Our carrier stands on three wheels, with a single one at the tail, so a high load can tip it toward a rear corner. I want a skid under each rear corner that touches down before the tilt gets serious.

The floor plate's underside is 30 mm above the ground. Each skid sits 255 mm from the centre line, 280 mm outside the tipping line, on one M6 thread in the plate. Thresholds up to 20 mm high must pass beneath it. If it does land, allow 4 kN, half the laden weight, while the carrier is still rolling on vinyl floor that mustn't be scored. Floors are often wet. Make 120 a year.

The height is a compromise: a deeper pad catches sooner but hits thresholds. At 8 mm the sole is 22 mm above the ground, 2 mm clear of a 20 mm threshold. The sole lands 291 mm outside the tipping line, after 22.4/291, about 4.4 degrees of tilt.

I turn it from acetal bar, which slides on vinyl without scoring it, as long as no edge digs in, and doesn't mind water. The disc is 50 mm across. A 5 mm chamfer round the rim lets it ride up over an edge from any direction. A flat sole inside it would have about 1,120 mm², but the pad tilts with the carrier and would land on that sole's outer edge. If pad and floor give 0.2 mm there, 4 kN would bear on some 40 mm² with 100 MPa, more than acetal stands, and the edge could score the vinyl.

So the sole is turned to a dome of 150 mm radius, with its edges rounded to 1 mm. It lands a little later than a flat one, which would touch at 4.2 degrees, but on a smooth face and, for the same give, on four times the area. There 4 kN presses with about 25 MPa, which acetal stands. The dome and its rounded edge leave 3.2 mm of the chamfer, which still begins 27 mm above the ground. I'd slide one over the vinyl under 4 kN before turning the batch.

A counterbore 13 mm wide and 5.5 mm deep, measured from the dome's crown, takes a washer and a low M6 button head, which together need 4.9 mm. Round the counterbore the sole lies 0.2 mm below the crown, so at 5 mm deep the head would stand out by 0.1 mm; now it lies 0.4 mm inside. No steel reaches the floor while the pad is new. Below the washer 2.5 mm of acetal remain to clamp.

The model, in OpenSCAD:

```openscad
// Anti-tip pad, drawn upside down: z = 0 lies against the floor plate, and z points to the ground.

$fn = 96;
eps = 0.01;

CLEAR = 6.6;  // M6, ISO 273, medium
PAD_D = 50;
PAD_H = 8;  // to the dome's crown, which the counterbore takes away
PAD_SINK = [13, 5.5];  // width, and depth from the crown
PAD_BEVEL = 5;  // before the dome cuts into it
DOME_R = 150;  // the pad lands tilted: on the dome, not on an edge
EDGE_R = 1;

hole = CLEAR / 2;
sink = PAD_SINK[0] / 2;
rim = PAD_D / 2;
seat = PAD_H - PAD_SINK[1];

// Centres of the edge roundings, both tangent to the dome from inside
dome = [0, PAD_H - DOME_R];
inner_r = DOME_R - EDGE_R;
sink_x = sink + EDGE_R;
sink_c = dome + [sink_x, sqrt(pow(inner_r, 2) - pow(sink_x, 2))];
bevel_sum = rim - PAD_BEVEL + DOME_R - EDGE_R * sqrt(2);  // x + y from the dome's centre, along the 45 degree bevel
sole_x = (bevel_sum - sqrt(2 * pow(inner_r, 2) - pow(bevel_sum, 2))) / 2;
sole_c = dome + [sole_x, bevel_sum - sole_x];

// Where the roundings meet the dome
sink_a = acos(sink_x / inner_r);
sole_a = acos(sole_x / inner_r);

function arc(c, r, from, to, n = 24) =
    [for (i = [0:n]) let (a = from + (to - from) * i / n) c + r * [cos(a), sin(a)]];

module section() {  // radius, z
    difference() {
        polygon(concat(
            [[hole, 0], [rim, 0], [rim, PAD_H - PAD_BEVEL]],
            arc(sole_c, EDGE_R, 45, sole_a),
            [for (i = [1:23]) let (a = sole_a + (sink_a - sole_a) * i / 24)
                dome + DOME_R * [cos(a), sin(a)]],
            arc(sink_c, EDGE_R, sink_a, 180),
            [[sink, seat], [hole, seat]]
        ));
        // Bolt hole
        translate([0, -eps]) square([hole, PAD_H + 2 * eps]);
    }
}

rotate_extrude() section();
```
